In a servo motor's holding brake, a moving plate is pushed 0.2 mm by six springs, 198 N together, to clamp a friction disc, and is pulled back by an electromagnet 64 mm across whose ring-shaped coil lies between radii 16 and 24.5. Three fixed posts of 5 mm on a 55 mm circle, at 30°, 150° and 270°, guide it and take its half of the 3.5 N m brake torque, with at most 0.5° of play; the springs, 4.8 mm across, push on a 56 mm circle at 0° and every 60°, and the disc rubs between 39 and 49 mm diameter. A 12 mm shaft turns through the middle, and four wires need a passage 20 mm wide at the top, from 27 mm above the axis outward; up to 5 mm of length is free, the thickness directly changes the magnet's gap, and 10,000 plates a year are wanted.

The plate closes the magnet's circuit, so it has to be soft iron or steel, and S235 strip can be blanked in one die. It is cut from 4 mm strip and ground on both faces to 3.8 ± 0.02 mm, because any error in thickness goes straight into a 0.2 mm gap. Zinc keeps rust off.

At the coil's inner edge the flux passes a section of 2π × 16 × 3.8 = 382 mm², against 550 mm² of facing pole. The steel there works about 1.4 times as hard as the pole, so I would not go thinner.

Open notches 5.15 mm wide straddle the posts. Their play is 0.15 mm at 27.5 mm radius, or 0.3°. They stop at radius 24.6, just outside the lining, so the rubbing face is whole. The bay for the wires starts at 25.5 mm and passes between two springs. The 18 mm bore clears the shaft by 3 mm all round.

CAD program (OpenSCAD, mm):

```openscad
// Armature.

$fn = 192;

BRAKE_D = 64;
BRAKE_PCD = 55;
BRAKE_POST_ANGLE = 30;
ARMATURE_T = 3.8;
ARMATURE_BORE = 18;
NOTCH_W = 5.15;
CORE_WAY_W = 22;  // a bay at the top for the four wires
CORE_WAY_Y = 25.5;
eps = 0.1;

// The armature's outline; in its notches the posts guide it and take its torque.
module brake_blank() {
    offset(r = 1.5) offset(delta = -1.5)
        difference() {
            circle(d = BRAKE_D);
            translate([-CORE_WAY_W / 2, CORE_WAY_Y])
                offset(r = 2) offset(delta = -2)
                    square(CORE_WAY_W);
            for (i = [0:2])
                rotate(BRAKE_POST_ANGLE + i * 120)
                    translate([BRAKE_PCD / 2 + NOTCH_W / 2 - 0.3, 0])
                        hull()
                            for (x = [-NOTCH_W / 2, NOTCH_W / 2])
                                translate([x, 0]) circle(d = NOTCH_W);
        }
}

difference() {
    linear_extrude(ARMATURE_T) brake_blank();
    translate([0, 0, -eps]) cylinder(h = ARMATURE_T + 2 * eps, d = ARMATURE_BORE);
}
```
